The 30-litre pesticide tank of a spraying drone is filled through a wide neck on its sloping top. The tank is HDPE with a 3 mm wall.

Datum: the tank's outer face, axis square to it.
- Tank: a round hole of 74 mm. The joint must be permanent and tight.
- Cap: internal thread M85 x 4, reaching from 4 to 18.6 mm above the face when shut. Its flat gasket then bears 21 mm above the face and covers diameters 68 to 85.
- Strainer basket: drops in from above. Its body is 65.4 mm across, and its rim is 69.4 mm in diameter and 1.6 mm thick. The rim must not hold the gasket off.
- The cap is tightened by hand many times a day.
- Pesticides with solvents, sun, hosing.
- 200 a year.

A permanent, tight joint to an HDPE tank means welding, and HDPE welds soundly only to polyethylene, so the neck is HDPE too. At 200 a year I turn it from thick tube or bar, which also gives a cleaner thread than moulding it into the tank wall.

A 73.8 mm spigot, 3 mm long, centres it in the hole and ends flush with the inside of the wall. The shoulder above it is 85 mm across and rests on the tank for the weld.

The M85 x 4 thread runs from 7 mm up to the top at 21 mm. Below it a groove 4 mm wide and 4 mm deep lets the threading tool run out and still leaves 5.5 mm of wall to the 66 mm bore.

The groove starts 3 mm above the tank, so the shoulder is as thick as the tank's wall and takes the heat and pressure of welding over the whole 5.5 mm width of the weld face. If the groove started at 1 mm, the outer 4 mm of that face would be a lip 1 mm thick, which melts through or bends away, and only 1.5 mm under the solid wall would be left to hold and seal. The shoulder stays 1 mm below the shut cap, and the cap's thread still engages over 11.6 mm, nearly three turns.

At the mouth a recess, 70 mm across and 2 mm deep, takes the basket's rim and leaves it 0.4 mm below the land, so the gasket seals on the neck. The outer edge has a 2 mm chamfer, which helps the cap to start.

CAD program (FreeCAD, mm):

```python
"""Filler neck."""

import FreeCAD as App
import Part
from FreeCAD import Vector

TANK_WALL = 3
FILLER_HOLE = 74
NECK_D = 85
NECK_H = 21
NECK_BORE = 66
NECK_RELIEF = (3, 7)  # the shoulder below it is as thick as the tank's wall, for the weld


def turned(profile):
    """A body of revolution from (radius, length) corners."""
    points = [Vector(x, 0, z) for x, z in profile]
    face = Part.Face(Part.makePolygon(points + points[:1]))
    body = face.revolve(Vector(0, 0, 0), Vector(0, 0, 1), 360)
    return Part.makeSolid(body.Shells[0])


r, bore, spigot, (low, high) = NECK_D / 2, NECK_BORE / 2, FILLER_HOLE / 2 - 0.1, NECK_RELIEF

result = turned([(bore, -TANK_WALL), (spigot - 0.5, -TANK_WALL), (spigot, 0.5 - TANK_WALL), (spigot, 0), (r, 0), (r, low), (r - 4, low), (r - 4, high), (r, high), (r, NECK_H - 2), (r - 2, NECK_H),
               (bore + 2, NECK_H), (bore + 2, NECK_H - 2), (bore, NECK_H - 2)])  # M85 x 4
Part.show(result)
```
